This is the air-filled body of a soft tentacle that closes a swimming robot's bell; 20 are needed a year. A 1 mm coat of adhesive later covers the root's end and step, and the tip's end. Take the belly's corner at the root, with its coat on, as datum: the cast belly starts 1 mm past it. The belly turns the tip through 112° at rest, and air at up to 20 kPa must curl it 130° further toward the belly, 85° of that in the first 50 mm, after which it springs open unaided. Near full curl it swells on with no rise in pressure, so the robot meters the air: 37 ml of free air for a full curl, in pulses of 1.5 s at most. It must never be left on a steady 20 kPa. A strip that can't stretch, 16 x 0.2 mm and 128 mm long, is laid along the belly from 1 mm past the datum, under a 1 mm poured cover. A 4 mm hose enters the root's end at mid-width, 13 mm in from the belly's face, and ends 6 mm past the datum. The robot clamps the root by its flat sides and back, up to 9 mm past the datum, and a 3 mm step in the root's belly side, at the datum, is the end stop. A thin membrane lies on the back and must not be pinched. The body works under water.

The 85° bend, about 18 mm above the strip, adds 27 mm to the back. At 20 kPa only very soft rubber stretches that far, so the body is platinum silicone, Shore 00-30. A glued seam would have to hold the air in stretching walls, so it is injected in one piece round a wax core that is melted out. The core's 2 mm wire leaves a hole through the tip, to be plugged.

Inside are 21 chambers, 2.5 mm long, with shared partitions that hold the section in and a 3 mm passage through them. The back stays smooth for the membrane. The roof is 2 mm over chambers 4 to 10, where the bend belongs, and 4 mm from chamber 13 on.

The root is solid to about 11 mm past the datum, apart from the inlet, so the clamp squeezes no chamber. A 3 mm seat grips the hose's end, and a 5 mm cup round it takes adhesive. The belly has a bed 17 mm wide and 1.2 mm deep for the strip and its cover.

The part in CadQuery (millimetres):

```python
"""Body. Root block, chambers with shared partitions under one smooth roof, and tip, all in one."""

import math
import cadquery as cq

BELLY_ARCS = [(120, 19), (28, 52), (65, 36), (250, 5)]
BACK_ARCS = [(130, 21), (62, 110), (15, 25), (6, -30)]
TIP_HEADING = sum(angle for _, angle in BELLY_ARCS)
WIDTH = 20
ROOT_DEPTH = 23
ROOT_LENGTH = 6
ROOT_STEP = 3
BELLY_DEPTH = 6  # solid, under the chambers
BACK_EDGE = 5  # radius of the back's two long edges
SOFT_EDGE = 1  # radius of the belly's edges
CHAMBERS = 21
CHAMBER_PITCH = 5.5
PITCH_DEPTH = 12  # the pitch holds at this depth
FIRST_CHAMBER = 13
CHAMBER_LENGTH = 2.5  # the rest of the pitch is the partition, which holds the section in against the air
ROOF_ROOT = 3  # over the first chamber
ROOF_BULGE = 2
ROOF_OUTER = 4  # keeps the outer chambers narrow, also when the tip is held back
BULGE_FIRST, BULGE_LAST = 4, 10  # the chambers under the thin roof, which take most of the swelling
ROOF_RAMP = 3  # chambers over which the roof thickens, on either side of the bulge
SIDE_WALL = 2.5
CHAMBER_CORNER = 3  # between roof and side walls
FLOOR_CORNER = 1  # between floor and side walls
CHAMBER_EDGE = 0.8
PASSAGE_D = 3  # through the middle of every partition
WIRE_D = 2
WIRE_ARCS = [(59, 45), (55, 75)]  # from the first chamber on
PAPER_THICKNESS = 0.2
PAPER_WIDTH = 16
SKIN_THICKNESS = 1
EDGE_COVER = 0.5  # skin beside the paper
BED_DEPTH = SKIN_THICKNESS + PAPER_THICKNESS
BED_WIDTH = PAPER_WIDTH + 2 * EDGE_COVER
END_COAT = 1
COAT_EDGE = 0.8
TUBE_SET_IN = 12
CUP_D = 5  # leaves a ring of adhesive round the tube
CUP_DEPTH = 7  # from the root's face
INLET_LEAD_IN = 2  # length of the cone under the cup
INLET_D = 3  # smaller than the tube: it grips the tube's end, and keeps the adhesive out of the bore
INLET_DEPTH = (ROOT_STEP + ROOT_DEPTH) / 2
FAR = 40  # a depth beyond the back
MIDDLE = WIDTH / 2
UP = cq.Vector(0, 0, 1)


def way(heading):
    return cq.Vector(math.cos(math.radians(heading)), math.sin(math.radians(heading)), 0)


def join(*lines):
    """One wire from edges and wires that meet end to end."""
    return cq.Wire.assembleEdges([edge for line in lines for edge in line.Edges()])


def arcs_from(start, arcs):
    """Tangent arcs, one after the other; the first sets out along X."""
    edges, heading = [], 0
    for radius, angle in arcs:
        reach = math.copysign(radius, angle)
        centre = start + way(heading + 90) * reach
        halfway, end = (centre - way(heading + 90 + turn) * reach for turn in (angle / 2, angle))
        edges.append(cq.Edge.makeThreePointArc(start, halfway, end))
        start, heading = end, heading + angle
    return join(*edges)


def layer_line(depth):
    """The line that runs at one depth from the step to the tip."""
    return arcs_from(cq.Vector(0, -depth, 0), [(radius + depth, angle) for radius, angle in BELLY_ARCS])


def back_line():
    return arcs_from(cq.Vector(-ROOT_LENGTH, -ROOT_DEPTH, 0), BACK_ARCS)


def station(run, depth=0):
    """The cross plane at a run along a layer line. Origin: mid-width on the belly's face; x: depth; z: toward the tip."""
    line = layer_line(depth)
    ahead = line.tangentAt(run / line.Length())
    outward = ahead.cross(UP)
    origin = line.positionAt(run / line.Length()) - outward * depth + UP * MIDDLE
    return cq.Plane(origin, outward, ahead)


STEP = station(0)
INLET = cq.Plane(STEP.toWorldCoords((INLET_DEPTH, 0, -ROOT_LENGTH)), STEP.xDir, STEP.zDir * -1)
TIP_EDGE = cq.Edge.makeLine(layer_line(0).endPoint(), back_line().endPoint())
TIP_FACE = cq.Plane(TIP_EDGE.positionAt(0.5) + UP * MIDDLE, TIP_EDGE.tangentAt(0.5), UP.cross(TIP_EDGE.tangentAt(0.5)))
CHAMBER_RUNS = [FIRST_CHAMBER + k * CHAMBER_PITCH for k in range(CHAMBERS)]


def beyond(plane, offset=0):
    """A block that holds everything on the far side of a plane."""
    return cq.Workplane(plane).workplane(offset=offset).rect(10 * FAR, 10 * FAR).extrude(5 * FAR)


def strip(inner, outer, width):
    """A band between two depths, in the middle of the width, from the step to the tip, and straight on past it."""
    sides = [layer_line(depth) for depth in (inner, outer)]
    tips = [side.endPoint() for side in sides]
    ends = [tip + way(TIP_HEADING) * FAR for tip in tips]
    plan = join(
        sides[0],
        cq.Wire.makePolygon([tips[0], *ends, tips[1]]),
        sides[1],
        cq.Edge.makeLine(sides[1].startPoint(), sides[0].startPoint()),
    )
    return cq.Workplane("XY").add(plan).toPending().extrude(width / 2, both=True).translate((0, 0, MIDDLE))


def follows(line):
    """A test for the side faces' edges that follow a line of the plan."""

    def test(edge):
        middle = edge.positionAt(0.5)
        return line.distance(cq.Vertex.makeVertex(middle.x, middle.y, 0)) < 1e-3

    return test


def outer_shape():
    """The whole tentacle as one solid, from which the body is cut."""
    belly, back = layer_line(0), back_line()
    root = cq.Wire.makePolygon(
        [back.startPoint(), cq.Vector(-ROOT_LENGTH, -ROOT_STEP, 0), cq.Vector(0, -ROOT_STEP, 0), belly.startPoint()]
    )
    body = cq.Workplane("XY").add(join(belly, TIP_EDGE, back, root)).toPending().extrude(WIDTH)
    body = body.faces("|Z").edges().filter(follows(back)).fillet(BACK_EDGE)
    body = body.faces("|Z").edges().filter(follows(belly)).fillet(SOFT_EDGE)
    for end in (INLET, TIP_FACE):
        body = body.faces(cq.selectors.NearestToPointSelector(end.origin.toTuple())).edges().fillet(COAT_EDGE)
    return body


OUTER_SHAPE = outer_shape()


def root_coat_room():
    """What lies outside the casting at the root: before its face, under its block and in the step."""
    face, underside = END_COAT - ROOT_LENGTH, ROOT_STEP + END_COAT
    return (
        cq.Workplane(cq.Plane(STEP.origin, STEP.xDir, UP))
        .polyline([(-1, END_COAT), (-1, -FAR), (FAR, -FAR), (FAR, face), (underside, face), (underside, END_COAT)])
        .close()
        .extrude(WIDTH, both=True)
    )


def cast_shape():
    """The body's outside: the outer shape less the coat on each end and the paper's bed."""
    return (
        OUTER_SHAPE.cut(beyond(TIP_FACE, -END_COAT))
        .cut(root_coat_room())
        .cut(strip(-1, BED_DEPTH, BED_WIDTH))
    )


def roof(number):
    """The roof over a chamber, counted from the root."""
    toward_root, toward_tip = (min(max(past / ROOF_RAMP, 0), 1) for past in (BULGE_FIRST - number, number - BULGE_LAST))
    return ROOF_BULGE + (ROOF_ROOT - ROOF_BULGE) * toward_root + (ROOF_OUTER - ROOF_BULGE) * toward_tip


def chamber(number, run):
    """One air chamber, square to the belly; its roof follows the back."""
    plane = station(run, PITCH_DEPTH)
    ray = cq.Edge.makeLine(*(plane.toWorldCoords((depth, 0, 0)) for depth in (BELLY_DEPTH, FAR)))
    floor_to_back = sum(edge.Length() for edge in ray.intersect(OUTER_SHAPE.val()).Edges())
    room = (
        cq.Workplane("XY", origin=(BELLY_DEPTH, 0, 0))
        .box(floor_to_back - roof(number), WIDTH - 2 * SIDE_WALL, CHAMBER_LENGTH, centered=(False, True, True))
        .edges("|Z and >X")
        .fillet(CHAMBER_CORNER)
        .edges("|Z and <X")
        .fillet(FLOOR_CORNER)
        .faces("<Z or >Z")
        .edges()
        .fillet(CHAMBER_EDGE)
    )
    return room.val().moved(plane.location)


def along_wire(d):
    """A round rod on the line of the core's wire, from the root's face to the tip's."""
    bend = arcs_from(INLET.origin + cq.Vector(ROOT_LENGTH + FIRST_CHAMBER, 0, 0), WIRE_ARCS)
    end = bend.endPoint()
    path = join(
        cq.Edge.makeLine(INLET.origin, bend.startPoint()),
        bend,
        cq.Edge.makeLine(end, end + way(sum(angle for _, angle in WIRE_ARCS)) * FAR),
    )
    return cq.Workplane(INLET).circle(d / 2).sweep(path).cut(beyond(TIP_FACE))


def air_rooms():
    """The row of chambers, and the passage that joins the first to the last."""
    passage = (
        along_wire(PASSAGE_D)
        .intersect(beyond(station(CHAMBER_RUNS[0], PITCH_DEPTH)))
        .cut(beyond(station(CHAMBER_RUNS[-1], PITCH_DEPTH)))
    )
    chambers = [chamber(number, run) for number, run in enumerate(CHAMBER_RUNS, 1)]
    return passage.union(cq.Compound.makeCompound(chambers))


def inlet_seat():
    """The cup for the adhesive, the cone, and the tube's seat as far as its shoulder."""
    cup, seat = CUP_D / 2, INLET_D / 2
    return (
        cq.Workplane("XY", origin=INLET.origin.toTuple())
        .polyline([(END_COAT, 0), (TUBE_SET_IN, 0), (TUBE_SET_IN, seat), (CUP_DEPTH + INLET_LEAD_IN, seat), (CUP_DEPTH, cup), (END_COAT, cup)])
        .close()
        .revolve(360, (0, 0, 0), (1, 0, 0))
    )


result = cast_shape().cut(along_wire(WIRE_D)).cut(air_rooms()).cut(inlet_seat())
```
